- Seals the air path between a robot's roller housing and its removable dirt bin.
- Housing wall: flat, leaning 1° from upright, with a window 26 mm wide and 7 mm high. The wall ends 3 mm above the window. The seal stays on this wall.
- Bin: its front wall has a matching window and is parallel to the housing, 1.4 mm away when seated.
- The bin slides down past the seal and is lifted out again, perhaps daily. Its wall leans so that the gap opens as it rises.
- Pressure across the joint: about 500 Pa at most.
- Dust and grit up to 5 mm pass through the window.
- The bin is held down only by its weight and friction, so the seal must not push hard.
- Yearly need: 50,000.

A 1.4 mm gap, a light bin and only 500 Pa call for something very soft. Closed-cell foam, 2 mm thick, is squeezed by 0.6 mm, or 29%. That takes up the moulded walls' unevenness without lifting the bin, and closed cells let no air through the sheet.

It is a plain frame die-cut from self-adhesive sheet, which the worker sticks round the window.

The opening is 26 × 7 mm, equal to the window, so no foam edge stands in the way of grit. The border is 3 mm all round, which is what the wall offers above the window; the outside is then 32 × 13 mm. Outer corners have a radius of 2 mm, so the sliding bin finds no sharp tip to peel up.

As the bin rises its leaning wall draws away, but slowly: the 14 mm of lift that bring the bin's rounded foot to the foam's top edge take only 0.24 mm off the squeeze of 0.6 mm. The foam's upper part rubs longest, and the lower edge of the bin's window drags over it too, so it will wear first.

The part in FreeCAD (millimetres):

```python
"""Inlet gasket."""

import FreeCAD as App
import Part
from FreeCAD import Vector

INLET_Y, Z_INLET = 13, (14.5, 21.5)
GASKET_T = 2
GASKET_W = 3


def rounded_plate(length, width, radius, thickness):
    plate = Part.makeBox(length, width, thickness, Vector(-length / 2, -width / 2, 0))
    corners = [e for e in plate.Edges if e.BoundBox.ZLength > thickness / 2]
    return plate.makeFillet(radius, corners)


half = INLET_Y
heights = Z_INLET

high = heights[1] - heights[0]
outer = rounded_plate(2 * half + 2 * GASKET_W, high + 2 * GASKET_W, 2, GASKET_T)
inner = rounded_plate(2 * half, high, 0.5, GASKET_T)

result = outer.cut(inner)
Part.show(result)
```
